A stiff shell on the outer side and back of the calf of a walking exoskeleton's pilot is closed by this strap, which must fit calves of 350 to 450 mm round and be opened by hand. It starts in a bed 50.6 mm wide and 36 mm long under the shell's wing, on a radius of 64 mm round the smallest calf and its 8 mm pad, where four 4 mm rivets sit 9 and 25 mm from the wing's edge, 26 mm apart across the strap; from that edge it is 123° round the calf to the 4 mm bar of a buckle's eye made for 50 mm webbing. When the leg pushes forward with 650 N, the strap carries half of it, over skin that feels nothing; four a year.

Because the pilot can't feel a pressure mark, the strap is as wide as the eye allows: 50 mm webbing, 2 mm thick, cut flat. Four 4.2 mm holes match the rivets. At a row of two, 325 N on about 83 mm² is only 4 MPa.

For the adjustment it passes round the bar and turns back on itself, held by hook-and-loop tape. The turn halves the pull on the tape to about 160 N.

The length comes from the largest calf. On the smallest, the tail may run back only 116° from the bar, which stops it just short of the shell's wing. A strap that ended there would be about 320 mm long, with some 125 mm of it folded back.

On a 450 mm calf only about 30 mm of that overlap would be left: 160 N on 30 x 50 mm is 0.11 N/mm², about all that common tape holds in shear when new. So the strap is cut 70 mm longer, to about 390 mm, which leaves about 100 mm of overlap at 450 mm. On calves up to 400 mm the last 70 mm are folded outward and back on the tail, clear of the wing. A few stitches through the fold hold it, and are cut for a larger calf.

On the face that meets itself, the last 145 mm carry the tape's hooks and the rest, up to the wing, its loops. At least 70 mm of hooks then lie on loops on every calf, and 160 N on 70 x 50 mm is 0.05 N/mm². The hooks of a folded end face outward, and are covered with a piece of loop tape. The tape stays the strap's weak point, and its hold needs a pull test.

The part in FreeCAD (millimetres):

```python
"""Shin strap, bent as on the smallest calf. z is the calf's axis, with 0 at the middle of the strap's width; the edge of the shell's wing lies at 95 degrees from x."""

import math
import FreeCAD as App
import Part
from FreeCAD import Vector

RIVET_HOLE = 4.2
CLOTH = 2
LAYER_GAP = 0.2
PAD_T = 8
RIB_PITCH = 26
CUFF_STRAP_W, STRAP_LAP, STRAP_RIVETS = 50, 36, (9, 25)  # a strap runs so far under a shell's wing, and is riveted so far from its edge
LOOP_WIRE = 4
SHIN_R = 56
CUFF_RADIUS, WING_EDGE = SHIN_R + PAD_T, 95  # the shell's inside, and the angle of its wing's edge
BUCKLE_EYE, SHIN_RETURN, SHIN_SPARE = 218, 116, 56  # the shin strap turns back round the buckle's bar, and holds on itself by hook-and-loop tape: the cuff closes round calves of 350 to 450, and up to 400 the last 70 of the strap are folded back on its tail


def polar(r, angle, z=0):
    return Vector(r * math.cos(math.radians(angle)), r * math.sin(math.radians(angle)), z)


def bend(leg, share=1):
    """The move along a share of a leg (angle, inside radius); a positive angle bends outward."""
    angle, radius = leg
    centre = radius + CLOTH if angle > 0 else -radius
    return App.Placement(Vector(0, 0, 0), App.Rotation(Vector(0, 1, 0), -angle * share), Vector(0, 0, centre))


def looped_run(root, bar, back):
    """The legs of a cuff's strap that goes round a bar, and back on itself to an angle."""
    ease, home_r = 10, CUFF_RADIUS + CLOTH + LAYER_GAP
    # between the centres of cuff, bar and the easing bend
    a, b, c = CUFF_RADIUS + CLOTH + LOOP_WIRE / 2, home_r + CLOTH + ease, LOOP_WIRE / 2 + CLOTH + ease
    at_cuff, at_bar = (math.degrees(math.acos((a * a + p * p - q * q) / (2 * a * p))) for p, q in ((b, c), (c, b)))
    return [
        (root - bar, CUFF_RADIUS),
        (360 - at_bar, LOOP_WIRE / 2),
        (at_cuff + at_bar - 180, ease),
        (back - at_cuff, home_r),
    ]


def lay(place, run):
    """A strip that follows the legs of a run, extruded over the strap's width."""
    point = lambda at, z: at.multVec(Vector(0, -CUFF_STRAP_W / 2, z))
    under, top = [], []
    first = place
    for leg in run:
        middle, end = place * bend(leg, 0.5), place * bend(leg)
        for edges, z in ((under, 0), (top, CLOTH)):
            edges.append(Part.Arc(point(place, z), point(middle, z), point(end, z)).toShape())
        place = end
    start_line = Part.LineSegment(point(first, CLOTH), point(first, 0)).toShape()
    end_line = Part.LineSegment(point(place, 0), point(place, CLOTH)).toShape()
    outline = Part.Wire(under + [end_line] + top[::-1] + [start_line])
    return Part.Face(outline).extrude(Vector(0, 0, CUFF_STRAP_W))


def wing_angle(length):
    """The angle that lies so far inside the edge of the shell's wing."""
    return WING_EDGE - math.degrees(length / (CUFF_RADIUS + CLOTH / 2))


SHIN_STRAP_ROOT = wing_angle(STRAP_LAP)
SPARE_FOLD = [(-180, LAYER_GAP / 2), (-SHIN_SPARE, CUFF_RADIUS + 2 * (CLOTH + LAYER_GAP))]  # outward, and back toward the bar

# x runs along the strap, y across it and z out of the calf
root_place = App.Placement(
    polar(CUFF_RADIUS, SHIN_STRAP_ROOT),
    App.Rotation(polar(1, SHIN_STRAP_ROOT + 90), Vector(0, 0, 1), polar(1, SHIN_STRAP_ROOT), "XYZ"),
)
piece = lay(root_place, looped_run(SHIN_STRAP_ROOT, BUCKLE_EYE, SHIN_RETURN) + SPARE_FOLD)

rivet_holes = [
    Part.makeCylinder(RIVET_HOLE / 2, CLOTH + 0.2, polar(CUFF_RADIUS - 0.1, wing_angle(length), y), polar(1, wing_angle(length)))
    for length in STRAP_RIVETS
    for y in (-RIB_PITCH / 2, RIB_PITCH / 2)
]

result = piece.cut(rivet_holes)
Part.show(result)
```
